- Clamps the inner rings of three matched 60 × 78 × 10 angular contact bearings on a hollow wrist shaft and holds their light preload.
- The shaft has an M60 × 1 thread that begins 1 mm behind the last bearing and is 8 mm long. Behind it the shaft is 58.4 mm in diameter.
- The last inner ring's face reaches to about 66 mm diameter. The outer ring does not turn with it and must not be touched.
- A fixed spacer of 72 mm bore surrounds the nut later. During tightening the bore is 78 mm, open only from behind.
- Gear thrust presses the shaft the other way, so the nut sees only preload.
- The shaft reverses constantly, in grease.
- Needed: 400 a year.

The space is a narrow ring, so a hexagon is out, and the nut must be turned by a tubular socket from behind. It is 69 mm outside, which leaves 1.5 mm all round inside the spacer, and 8 mm wide to use the shaft's thread. Four notches, 8 mm wide and 2 mm deep in the rear face, take the socket.

On the bearing's side a 1.5 mm chamfer brings the contact down to 66 mm diameter, so the nut bears on the inner ring alone. Thread and clamping face are turned in one holding. If the face ran out, it would tilt the rings and spoil the preload.

I use 42CrMo4, blackened, for firm notch edges. The shaft turns both ways and could walk the nut loose, so it is set with thread lock. That needs no tab or slot in a shaft that is already thin.

The model, in FreeCAD:

```python
"""Bend nut. z = 0 is its notched rear face; the face at z = 8 bears on the last inner ring."""

import FreeCAD as App
import Part
from FreeCAD import Vector

BEND_THREAD = 60
BEND_NUT_RADIUS = 34.5
BEND_NUT_WIDTH = 8

r = BEND_THREAD / 2
BEND_NUT = [
    Vector(r, 0, 0.3),
    Vector(r + 0.3, 0, 0),
    Vector(BEND_NUT_RADIUS - 0.5, 0, 0),
    Vector(BEND_NUT_RADIUS, 0, 0.5),
    Vector(BEND_NUT_RADIUS, 0, BEND_NUT_WIDTH - 1.5),
    Vector(BEND_NUT_RADIUS - 1.5, 0, BEND_NUT_WIDTH),
    Vector(r + 0.3, 0, BEND_NUT_WIDTH),
    Vector(r, 0, BEND_NUT_WIDTH - 0.3),
]  # M60 x 1; bears on the inner ring alone

profile = Part.Face(Part.makePolygon(BEND_NUT + BEND_NUT[:1]))
piece = profile.revolve(Vector(0, 0, 0), Vector(0, 0, 1), 360)

# Radial notches, evenly spaced from +X
inner, width, depth, count = 25, 8, 2, 4
notch = Part.makeBox(BEND_NUT_RADIUS + width - inner, width, depth, Vector(inner, -width / 2, 0))
BEND_NUT_NOTCHES = [notch.rotated(Vector(0, 0, 0), Vector(0, 0, 1), i * 360 / count) for i in range(count)]

result = piece.cut(BEND_NUT_NOTCHES)
Part.show(result)
```
